- Job: carries the inner tyre of a twin wheel on a sewer crawler and joins the outer wheel half to the axle.
- Datum: the hull's side face on the axle's centre line, z outward.
- Axle: 28 mm flange from z = 28 to 31, with an M8 thread in its end and two 4.1 mm notches centred 11.5 mm either side of the axis.
- Bearing boss on the hull: 34 mm across, up to z = 26.6; the plate round it ends at z = 11.5. A washer over the seal reaches z = 27.8.
- Tyre: rubber, 78 mm bore, 127 mm outside, from z = 29 to 61.
- Outer wheel half: meets this part at z = 61, centred by a 16 mm spigot 6 mm long, with five M4 screws on a 42 mm circle.
- Loads: 10 N m of drive; 750 N at z = 79 in a drop; 12 kN from the M8 screw.
- Surroundings: sewage and grit.
- 600 a year.

The M8 screw presses everything against the axle's end, so the hub needs a solid core there. I turn it from 6061 aluminium and anodise it. A 28 mm recess, 2.8 mm deep, centres it on the flange, and it seats flat at z = 31.

Two 4 mm pins pressed into the core enter the flange's notches. At 10 N m each takes 10/0.023 = 435 N, so the torque doesn't rest on friction alone.

Round its 16 mm bore the core stays solid out to 24.5 mm radius, which leaves metal round the five M4 threads. Outside it a ring pocket 29 mm deep takes out weight and leaves a 2.5 mm rim. A raised band, 1.5 mm high, runs round the rim: the tyre is vulcanised over it and can't creep sideways.

Towards the hull a skirt reaches back to z = 13. It overlaps the boss by 13.6 mm with 0.7 mm of radial gap, a long way for grit to reach the seal.

The model, in build123d:

```python
"""Inner hub."""

import math
from build123d import *

TYRE_W = 32
RIM_R = 39
RIB_R, RIB = 40.5, (11, 21)  # round each rim; the tyre is vulcanised over it
TYRE_Z = 29
HUB_JOINT = TYRE_Z + TYRE_W
WHEEL_BOLT_R = 21
WHEEL_BOLTS = 5
HUB_POCKET = (24.5, 36.5)
HUB_POCKET_DEPTH = 29
HUB_PILOT_R = 8
HUB_BACK = 28.2
AXLE_END = 31
AXLE_FLANGE_R = 14
DRIVE_PINS = [(0, 11.5), (0, -11.5)]
DRIVE_PIN_L = 10
DRIVE_PIN_SEAT = 3.99
BOSS_R = 17
INNER_RIM, OUTER_RIM = ([(RIM_R, z), (RIM_R, z + RIB[0]), (RIB_R, z + RIB[0] + 1), (RIB_R, z + RIB[1] - 1), (RIM_R, z + RIB[1]), (RIM_R, z + TYRE_W)]
                        for z in (TYRE_Z, HUB_JOINT))
INNER_HUB = [(BOSS_R + 0.7, 13, 0.5), (24, 13, 0.5), (24, 22), (32, 22, 1), (32, TYRE_Z), *INNER_RIM, (HUB_PILOT_R, HUB_JOINT, 0.6),
             (HUB_PILOT_R, AXLE_END), (AXLE_FLANGE_R, AXLE_END), (AXLE_FLANGE_R, HUB_BACK, 0.4), (BOSS_R + 0.7, HUB_BACK)]
BELOW = (Align.CENTER, Align.CENTER, Align.MAX)


def polar(radius, angle):
    return radius * math.cos(math.radians(angle)), radius * math.sin(math.radians(angle))


def bolt_circle(radius, count, start=0):
    return [polar(radius, start + k * 360 / count) for k in range(count)]


def chamfered(section):
    """The corners of a section, with its chamfers worked in."""
    corners = []
    for k, p in enumerate(section):
        for q in (section[k - 1], section[(k + 1) % len(section)]) if len(p) > 2 else ():
            share = p[2] / math.dist(p[:2], q[:2])
            corners.append((p[0] + (q[0] - p[0]) * share, p[1] + (q[1] - p[1]) * share))
        if len(p) == 2:
            corners.append(p)
    return corners


def outline(plane, corners):
    """A polygon; a third number rounds that corner."""
    turn = sum(p[0] * q[1] - q[0] * p[1] for p, q in zip(corners, [*corners[1:], corners[0]]))
    with BuildSketch(plane) as sketch:
        Polygon(*[p[:2] for p in corners[::1 if turn > 0 else -1]], align=None)
        for p in corners:
            if len(p) > 2:
                fillet(sketch.vertices().sort_by_distance((p[0], p[1], 0))[0], p[2])
    return sketch.sketch


def section(profile):
    return outline(Plane.XZ, chamfered(profile))


def spots(plane, points, flip=False):
    """Places on a plane, looking along its normal or against it."""
    return [plane.location * Pos(*p) * Rot(180 * flip, 0, 0) for p in points]


def holes(places, diameter, depth, lead_in=0):
    with Locations(*places):
        Cylinder(diameter / 2, depth, align=BELOW, mode=Mode.SUBTRACT)
        if lead_in:
            Cone(diameter / 2, diameter / 2 + lead_in, lead_in, align=BELOW, mode=Mode.SUBTRACT)


def hub_pocket():
    with BuildSketch(Plane.XY.offset(HUB_JOINT)) as sketch:
        Circle(HUB_POCKET[1])
        Circle(HUB_POCKET[0], mode=Mode.SUBTRACT)
    return sketch.sketch


with BuildPart() as hub:
    revolve(section(INNER_HUB), Axis.Z)
    extrude(hub_pocket(), -HUB_POCKET_DEPTH, mode=Mode.SUBTRACT)
    holes(spots(Plane.XY.offset(HUB_BACK), DRIVE_PINS, True), DRIVE_PIN_SEAT, DRIVE_PIN_L + 0.5)
    holes(spots(Plane.XY.offset(HUB_JOINT), bolt_circle(WHEEL_BOLT_R, WHEEL_BOLTS)), 4, 13)

result = hub.part
```
